This is the hollow elbow of a small robot arm, which holds two drives at right angles. Datum: the elbow axis y at the arm's mid-plane; x forward, z up, in mm.
- Elbow drive on a seat at y = 63: spigot 66, case 85 across, eight M4 screws on a 76 circle; its 40 square motor reaches in to y = -41.
- Support at y = -51: spigot 72, three M3 screws on an 82 circle.
- Roll drive along x at z = 47: 40 square motor from x = 24 back to -58, pilot 30; reducer seat 62 across at x = 32, six M3 screws on a 56 circle. A turning sleeve 90 across starts at x = 55.3.
- The arm's members stand at y = 80 and y = -60.5.
- A harness enters through the support; its plugs must be reachable.
- Five leads go on to the wrist past the roll reducer, in a grommet 25 x 7.
- On top: an M8 air port, a 20 mm cable outlet and two M5 threads.
- Peak torque 85 N m. A stop pushes with 1.6 kN at radius 52, 48° above forward, between y = 67 and 73.
- Light splashes. 800 a year.

Two crossed motors and a harness need a box with bores on three sides, and the shoulder has to lift it. A cored A356 sand casting gives 5 mm walls without milling out a block, and at 800 a year a pattern and one core box are enough tooling.

The whole rear is open, for a gasketed cover on four M3 threads. The roll motor goes in there, and all plugs are reached there. The elbow motor enters through its own 66 mm bore.

A wall from x = 24 to 32 carries the roll motor on one face and its reducer on the other, so their bores are cut on one axis. In front of it a round neck, 90 mm outside and 82 mm inside, ends 0.8 mm short of the turning sleeve.

The side bosses are faced at y = 79 and -51, clear of both members. The stop's lug, 23 mm wide, is cast onto the drive-side boss and runs back to the ring behind the reducer's seat, which is 14 mm thick and takes the push.

The part in CadQuery (millimetres):

```python
"""Elbow housing."""

import math
import cadquery as cq

ROLL_Z = 47
X, Y, Z = cq.Vector(1, 0, 0), cq.Vector(0, 1, 0), cq.Vector(0, 0, 1)
DRAFT = 1.5
STOCK = 2
LEAD = 0.5  # lead-in chamfer on bores and spigots
PITCH = {3: 0.5, 4: 0.7, 5: 0.8, 6: 1, 8: 1.25, 10: 1.5, 20: 1.5}  # by thread size; M20 is x 1.5, to EN 60423
CLEARANCE = {3: 3.4, 4: 4.5, 5: 5.5, 6: 6.6, 8: 9}
COUNTERBORE = {3: 6.5, 4: 8, 5: 9.5, 6: 11, 8: 14}
NOTCH_D, NOTCH_L, NOTCH_OUT = 3.2, 3, 0.5  # a pair of these marks faces each other when an axis is at zero
MOTOR_50 = {"pilot": (30, 2.5), "circle": 46, "screws": 2}
SIZE_20 = {"circle": 76, "pin": (76, 90)}
SIZE_17 = {"flange": (62, 18), "circle": 56, "pin": (56, 60), "port": (27.5, 0)}
DRUM_HALF = 51
ELBOW_SEAT, ELBOW_ADAPTER, ELBOW_SPIGOT, ELBOW_RECESS = 63, 5, (66, 12), 86
ROLL_ADAPTER = 4
DOWEL_D = 3
DOWEL_L = 12
CASE_DOWEL_L = 24
SUPPORT_CIRCLE = 82
SUPPORT_SPIGOT = (72, 3)
BOSS_D = 9
ELBOW_REAR, ELBOW_FRONT, ELBOW_TOP, ELBOW_LOW = -54, 41, 94.5, -9
ELBOW_Y, ELBOW_WALL = (-50, 62), 5
ELBOW_R, ELBOW_BOSS_Y, ELBOW_EDGE, ELBOW_BLEND = 48, 79, 14, 4
STOP_ANGLE = 48
STOP_SIZE = (23, 57, 73)
STOP_ROOT = 42
MARK_ANGLE, MARK_SIZE = 149, (4, 61, 65.5)
NECK_R, NECK_X, NECK_BORE, NECK_BLEND = 45, 54.5, 82, 3
ROLL_WALL, ROLL_FLOOR, ROLL_SPOT_D, ELBOW_EARTH = (24, 32), 35, 79.5, (34.5, 120)
LEAD_SLOT = (25, 7)
LEADS_IN = (35.5, 40)
HOOD_EDGE = 7
LUG_X, LUG_Y, LUG_Z, LUG_D = 29, 31, 100, 14
OUTLET_AT, OUTLET_D, OUTLET_FLAT, AIR_OUT = (23, 6, 97), 20, 24, (-41, -4)
TOP_SCREWS, SIDE_SCREWS = [(-47, 34), (-10, 34)], [(-44, 62), (-44, 51)]


class Bore:
    def __init__(self, at, way, d, depth, lead=LEAD):
        self.at, self.way = at, way  # at: on the face; way: out of the metal
        self.d, self.depth, self.lead = d, depth, lead


class Holes:
    def __init__(self, kind, points, way, size, depth=0, sink=0):
        self.kind, self.points, self.way = kind, points, way
        self.size, self.depth, self.sink = size, depth, sink  # sink: counterbore above the points


def side(y, turn=0):
    """The plane at y whose sketch axes are X and Z, turned about its normal."""
    c, s = polar(1, turn)
    return cq.Plane((0, y, 0), (c, 0, s), (0, -1, 0))


def facing(at, way):
    return cq.Plane(at, Y if abs(way.x) > 0.9 else X, way)


def polar(radius, degrees):
    return radius * math.cos(math.radians(degrees)), radius * math.sin(math.radians(degrees))


def ring(at, way, circle, count, start=0.0):
    """The points of a bolt circle."""
    return [facing(at, way).toWorldCoords(polar(circle / 2, start + 360 * k / count)) for k in range(count)]


def at_y(points, y):
    return [cq.Vector(x, y, z) for x, z in points]


def peg(at, way, d, length, draft=0.0):
    """A round boss or hole from at along way; draft narrows it as it goes."""
    if draft:
        cone = cq.Solid.makeCone(d / 2, d / 2 - length * math.tan(math.radians(draft)), length)
        return cq.Workplane(obj=cone.moved(cq.Location(facing(at, way))))
    return cq.Workplane(facing(at, way)).circle(d / 2).extrude(length)


def spun(profile):
    """A profile (r, z) revolved about Z."""
    return cq.Workplane("XZ").polyline(profile).close().revolve(360, (0, 0, 0), (0, 1, 0))


def pilot_depth(holes):
    return holes.depth + 3 * PITCH[holes.size]


def hole_profile(holes):
    r, depth = holes.size / 2, holes.depth
    if holes.kind == "tapped":
        core = (holes.size - PITCH[holes.size]) / 2
        return [(0, 1), (r, 1), (r, -depth), (core, -depth), (core, -pilot_depth(holes)), (0, -pilot_depth(holes) - 0.6 * core)]
    if holes.kind == "reamed blind":
        return [(0, 1), (r, 1), (r, -depth), (r - 0.1, -depth), (r - 0.1, -depth - 1), (0, -depth - 1 - 0.6 * r)]
    if holes.kind == "clearance":
        r = CLEARANCE[holes.size] / 2
    if holes.sink:
        sink_r = COUNTERBORE[holes.size] / 2
        return [(0, holes.sink), (sink_r, holes.sink), (sink_r, 0), (r, 0), (r, -depth), (0, -depth)]
    return [(0, -depth), (r, -depth), (r, 1), (0, 1)]


def drill(body, *patterns):
    """Cuts patterns of holes: tapped, tapped through, clearance, reamed blind or notch."""
    for holes in patterns:
        tool = spun(hole_profile(holes)).val()
        tools = [tool.moved(cq.Location(facing(point, holes.way))) for point in holes.points]
        body = body.cut(cq.Workplane().newObject(tools))
    return body


def bore(body, *bores):
    """Cuts round seats, each with its lead-in."""
    for b in bores:
        r = b.d / 2
        mouth = [(r + b.lead, 0), (r, -b.lead)] if b.lead else [(r, 0)]
        tool = spun([(0, 0), *mouth, (r, -b.depth), (0, -b.depth)]).val()
        body = body.cut(cq.Workplane(obj=tool.moved(cq.Location(facing(b.at, b.way)))))
    return body


def notch(at, way, radius, angle):
    """A zero mark in a rim of that radius."""
    return Holes("notch", ring(at, way, 2 * (radius + NOTCH_OUT), 1, angle), way, NOTCH_D, NOTCH_L)


def skim(body, at, way):
    """Faces off all that stands beyond a plane."""
    return body.cut(cq.Workplane(cq.Plane(at, normal=way)).rect(600, 600).extrude(300))


def draft_face(body, at, way, pull):
    """Leaves a face its machining stock, with draft to both sides of the parting."""
    for s in (1, -1):
        body = skim(body, cq.Vector(at) + way * (STOCK + 1), way + pull * (s * 0.02))
    return body


def oblong(u0, u1, v0, v1, radius=0):
    sketch = cq.Sketch().push([((u0 + u1) / 2, (v0 + v1) / 2)]).rect(u1 - u0, v1 - v0).reset()
    return sketch.vertices().fillet(radius).reset() if radius else sketch


def drawn(plane, u0, u1, v0, v1, radius, depth, edge, draft=DRAFT):
    """What an oblong sweeps as it leaves the mould along Y (-Y if depth is negative), with its far edge rounded."""
    t = abs(depth) * math.tan(math.radians(draft))
    root = oblong(u0, u1, v0, v1, radius)
    tip = oblong(u0 + t, u1 - t, v0 + t, v1 - t, radius - t)
    block = cq.Workplane(plane).placeSketch(root, tip.moved(cq.Location((0, 0, -depth)))).loft()
    return block.faces(">Y" if depth > 0 else "<Y").edges().fillet(edge)


def joint(body, *parts):
    """The edges of a body along which its parts meet."""
    own = cq.Compound.makeCompound([e for part in parts for e in part.edges().vals()])
    return body.edges().filter(lambda e: cq.Vertex.makeVertex(*e.positionAt(0.5).toTuple()).distance(own) > 0.01)


def case_pin(at, way, size, turn=0):
    """Where a dowel clocks a reducer's case."""
    return ring(at, way, size["pin"][0], 1, size["pin"][1] + turn)


def pin_holes(points, way, pin_depth):
    """Blind holes, with room under each dowel."""
    return Holes("reamed blind", points, way, DOWEL_D, pin_depth + 0.5)


def motor_ring(at, way, motor):
    return ring(at, way, motor["circle"], motor["screws"], 45)


ROLL = cq.Vector(0, 0, ROLL_Z)
REAR_SCREWS = [(y, z) for y in (ELBOW_Y[0] + HOOD_EDGE, ELBOW_Y[1] - HOOD_EDGE) for z in (ELBOW_LOW + HOOD_EDGE, ELBOW_TOP - HOOD_EDGE)]
ELBOW_BORES = [Bore((0, ELBOW_BOSS_Y, 0), Y, ELBOW_RECESS, ELBOW_BOSS_Y - ELBOW_SEAT), Bore((0, ELBOW_SEAT, 0), Y, ELBOW_SPIGOT[0], 16)]
ELBOW_CASE_HOLES = Holes("tapped", ring((0, ELBOW_SEAT, 0), Y, SIZE_20["circle"], 8, 22.5), Y, 4, 9.5)
SUPPORT_BORE_U = Bore((0, -DRUM_HALF, 0), -Y, SUPPORT_SPIGOT[0], 13)
SUPPORT_HOLES_U = Holes("tapped", ring(SUPPORT_BORE_U.at, -Y, SUPPORT_CIRCLE, 3, 30), -Y, 3, 8)
NECK_BORES = [Bore(ROLL + X * NECK_X, X, NECK_BORE, NECK_X - ROLL_FLOOR), Bore(ROLL + X * ROLL_FLOOR, X, SIZE_17["flange"][0], ROLL_FLOOR - ROLL_WALL[1]),
              Bore(ROLL + X * ROLL_WALL[1], X, MOTOR_50["pilot"][0], ROLL_WALL[1] - ROLL_WALL[0] + STOCK)]
ROLL_SPOT = Bore(ROLL + X * (ROLL_WALL[0] - STOCK), -X, ROLL_SPOT_D, STOCK, 0)
ROLL_CASE_HOLES = Holes("clearance", ring(ROLL + X * ROLL_WALL[1], X, SIZE_17["circle"], 6, 30), X, 3, ROLL_WALL[1] - ROLL_WALL[0])
ROLL_MOTOR_HOLES = Holes("tapped through", motor_ring(ROLL + X * ROLL_WALL[1], X, MOTOR_50), X, 4, ROLL_WALL[1] - ROLL_WALL[0])
ELBOW_PIN_HOLE = pin_holes(case_pin((0, ELBOW_SEAT, 0), Y, SIZE_20, 90), Y, (CASE_DOWEL_L - ELBOW_ADAPTER) / 2)
ROLL_PIN_HOLE = pin_holes(case_pin(ROLL + X * ROLL_WALL[1], X, SIZE_17), X, (DOWEL_L - ROLL_ADAPTER) / 2)
ROLL_PORTS = Holes("tapped through", ring(ROLL + X * ROLL_WALL[0], X, 2 * SIZE_17["port"][0], 2), -X, 6, ROLL_WALL[1] - ROLL_WALL[0])
ELBOW_EARTH_HOLE = Holes("tapped through", ring(ROLL + X * ROLL_WALL[0], X, 2 * ELBOW_EARTH[0], 1, ELBOW_EARTH[1]), -X, 5, ROLL_FLOOR - ROLL_WALL[0])
ELBOW_NOTCH, NECK_NOTCH = notch((0, ELBOW_BOSS_Y, 0), Y, ELBOW_R, -MARK_ANGLE), notch(ROLL + X * NECK_X, X, NECK_R, 180)
REAR_HOLES = Holes("tapped", [cq.Vector(ELBOW_REAR, *p) for p in REAR_SCREWS], -X, 3, 8)
OUTLET_BORE = Bore(OUTLET_AT, Z, OUTLET_D, 9)
LUG_HOLES = Holes("tapped", [cq.Vector(LUG_X, s * LUG_Y, LUG_Z) for s in (1, -1)], Z, 5, 7)
AIR_HOLE = Holes("tapped through", [cq.Vector(*AIR_OUT, ELBOW_TOP + 0.5)], Z, 8, ELBOW_WALL + 1)
TOP_HOLES = Holes("clearance", [cq.Vector(*p, ELBOW_TOP - 3.5) for p in TOP_SCREWS], Z, 3, 6, 5)
SIDE_HOLES = Holes("clearance", at_y(SIDE_SCREWS, ELBOW_Y[0]), -Y, 3, ELBOW_WALL)
TOP_PAD_Z = ELBOW_TOP - 8


def elbow_opening(x):
    """The opening inside the rear rim, which leaves a boss round each screw."""
    y0, y1 = ELBOW_Y[0] + ELBOW_WALL, ELBOW_Y[1] - ELBOW_WALL
    z0, z1 = ELBOW_LOW + ELBOW_WALL, ELBOW_TOP - ELBOW_WALL
    a = HOOD_EDGE - ELBOW_WALL  # from the opening's sides to the screws, and the blend beside each boss
    b = a + (BOSS_D + 1) / 2
    c = a + b
    return (
        cq.Workplane("YZ", origin=(x, 0, 0))
        .moveTo(y0 + c, z0)
        .lineTo(y1 - c, z0)
        .tangentArcPoint((y1 - b, z0 + a), relative=False)
        .tangentArcPoint((y1 - a, z0 + b), relative=False)
        .tangentArcPoint((y1, z0 + c), relative=False)
        .lineTo(y1, z1 - c)
        .tangentArcPoint((y1 - a, z1 - b), relative=False)
        .tangentArcPoint((y1 - b, z1 - a), relative=False)
        .tangentArcPoint((y1 - c, z1), relative=False)
        .lineTo(y0 + c, z1)
        .tangentArcPoint((y0 + b, z1 - a), relative=False)
        .tangentArcPoint((y0 + a, z1 - b), relative=False)
        .tangentArcPoint((y0, z1 - c), relative=False)
        .lineTo(y0, z0 + c)
        .tangentArcPoint((y0 + a, z0 + b), relative=False)
        .tangentArcPoint((y0 + b, z0 + a), relative=False)
        .tangentArcPoint((y0 + c, z0), relative=False)
        .close()
    )


def pad(x, width, y0, y1, radius=6):
    """A pad on the elbow's top, with draft to both sides of y = 0."""
    corners = [(width / 2 + 0.5 - abs(y) / 40, y) for y in (y0, 0, y1)]
    outline = [(x + half, y) for half, y in corners] + [(x - half, y) for half, y in corners[::-1]]
    return (
        cq.Workplane("XY", origin=(0, 0, ELBOW_TOP - 12))
        .polyline(outline)
        .close()
        .extrude(LUG_Z + 5 - ELBOW_TOP + 12)
        .edges("|Z and (<Y or >Y)")
        .fillet(radius)
    )


def elbow_box():
    profile = (ELBOW_REAR - 40, ELBOW_FRONT, ELBOW_LOW - 0.5, ELBOW_TOP + 0.5, ELBOW_EDGE + 2)
    return drawn(side(0), *profile, ELBOW_Y[1], ELBOW_EDGE, 1).union(drawn(side(0), *profile, ELBOW_Y[0], ELBOW_EDGE, 1))


def elbow_skin():
    box = elbow_box()
    neck = (
        cq.Workplane("XY", origin=(0, 0, ROLL_Z))
        .polyline([(ROLL_WALL[0], 0), (NECK_X + 5, 0), (NECK_X + 5, NECK_R), (ELBOW_FRONT + 4, NECK_R), (ELBOW_FRONT - 4, NECK_R + 1.5), (ROLL_WALL[0], NECK_R + 1.5)])
        .close()
        .revolve(360, (0, 0, 0), (1, 0, 0))
    )
    necked = joint(box.union(neck), box, neck).fillet(NECK_BLEND)

    barrel = peg((0, 0, 0), Y, 2 * ELBOW_R + 3, ELBOW_BOSS_Y + STOCK, 1.1).union(
        peg((0, 0, 0), -Y, 2 * ELBOW_R + 3, DRUM_HALF + STOCK, 3.5)
    )
    skin = joint(box.union(barrel), box, barrel).fillet(ELBOW_BLEND)
    skin = skin.union(necked)
    skin = draft_face(skin, (ELBOW_REAR, 0, 0), -X, Y)
    skin = draft_face(skin, (NECK_X, 0, 0), X, Y)
    pads = pad(LUG_X, LUG_D, -LUG_Y - LUG_D / 2, LUG_Y + LUG_D / 2).union(
        pad(OUTLET_AT[0], 28, OUTLET_AT[1] - 18, OUTLET_AT[1] + 16)
    )
    skin = draft_face(skin.union(pads), (0, 0, LUG_Z), Z, Y)
    for angle, (wide, out, top), root, edge in ((STOP_ANGLE, STOP_SIZE, STOP_ROOT, 1.5), (MARK_ANGLE, MARK_SIZE, ELBOW_Y[1] - 2, 1)):
        skin = skin.union(drawn(side(root, angle), ELBOW_R - 4, out, -wide / 2, wide / 2, 1.6 * edge, top - root, edge / 2))
    return skin


def elbow_room():
    """Room for two motors and the harness."""
    top_pad = (
        cq.Workplane("XY", origin=(0, 0, TOP_PAD_Z))
        .placeSketch(oblong(ELBOW_REAR - 6, TOP_SCREWS[1][0] + 7, TOP_SCREWS[0][1] - 7, TOP_SCREWS[0][1] + 7))
        .extrude(10)
    )
    return (
        elbow_opening(ELBOW_REAR - 5)
        .extrude(ROLL_WALL[0] - STOCK - ELBOW_REAR + 5)
        .union(peg((0, -40, 0), Y, 2 * (ELBOW_R - ELBOW_WALL), 89))
        .cut(peg((0, 49, 0), Y, 2 * ELBOW_R - 4, 20))
        .cut(peg((0, -40, 0), -Y, 2 * ELBOW_R - 4, 20))
        .cut(peg(ROLL + X * (ROLL_WALL[0] - STOCK), X, 2 * NECK_R, 30))
        .cut(top_pad)
        .union(peg((0, 40, 0), Y, ELBOW_SPIGOT[0] - 2 * STOCK, 30))
        .union(peg((0, ELBOW_SEAT + STOCK, 0), Y, ELBOW_RECESS - 2 * STOCK, 20))
        .union(peg((0, -35, 0), -Y, SUPPORT_SPIGOT[0] - 2 * STOCK, 22))
        .union(peg(ROLL + X * (ROLL_FLOOR + STOCK), X, NECK_BORE - 2 * STOCK, 25))
        .union(peg(ROLL + X * 15, X, MOTOR_50["pilot"][0] - 2 * STOCK, 25))
    )


housing = elbow_skin().cut(elbow_room())
for at, way in (((ELBOW_REAR, 0, 0), -X), ((NECK_X, 0, 0), X), ((0, ELBOW_BOSS_Y, 0), Y), ((0, -DRUM_HALF, 0), -Y), ((0, 0, LUG_Z), Z)):
    housing = skim(housing, at, way)
housing = housing.cut(
    cq.Workplane("XY", origin=(0, 0, OUTLET_AT[2]))
    .placeSketch(oblong(0, ELBOW_FRONT, -OUTLET_FLAT, OUTLET_FLAT))
    .extrude(LUG_Z - OUTLET_AT[2])
)
housing = bore(housing, *ELBOW_BORES, SUPPORT_BORE_U, *NECK_BORES, ROLL_SPOT, OUTLET_BORE)
housing = drill(housing, ELBOW_CASE_HOLES, SUPPORT_HOLES_U, ROLL_CASE_HOLES, ROLL_MOTOR_HOLES, REAR_HOLES, LUG_HOLES, AIR_HOLE, TOP_HOLES, SIDE_HOLES)
housing = drill(housing, ELBOW_PIN_HOLE, ROLL_PIN_HOLE, ROLL_PORTS, ELBOW_EARTH_HOLE, ELBOW_NOTCH, NECK_NOTCH)

# The slot for the wrist's leads, square to its radius.
wall_slot = (
    cq.Workplane(facing(ROLL + X * ROLL_FLOOR, X))
    .pushPoints([polar(*LEADS_IN)])
    .slot2D(*LEAD_SLOT, LEADS_IN[1] + 90)
    .extrude(-(ROLL_FLOOR - ROLL_WALL[0] + STOCK))
)
housing = housing.cut(wall_slot)

result = housing
```
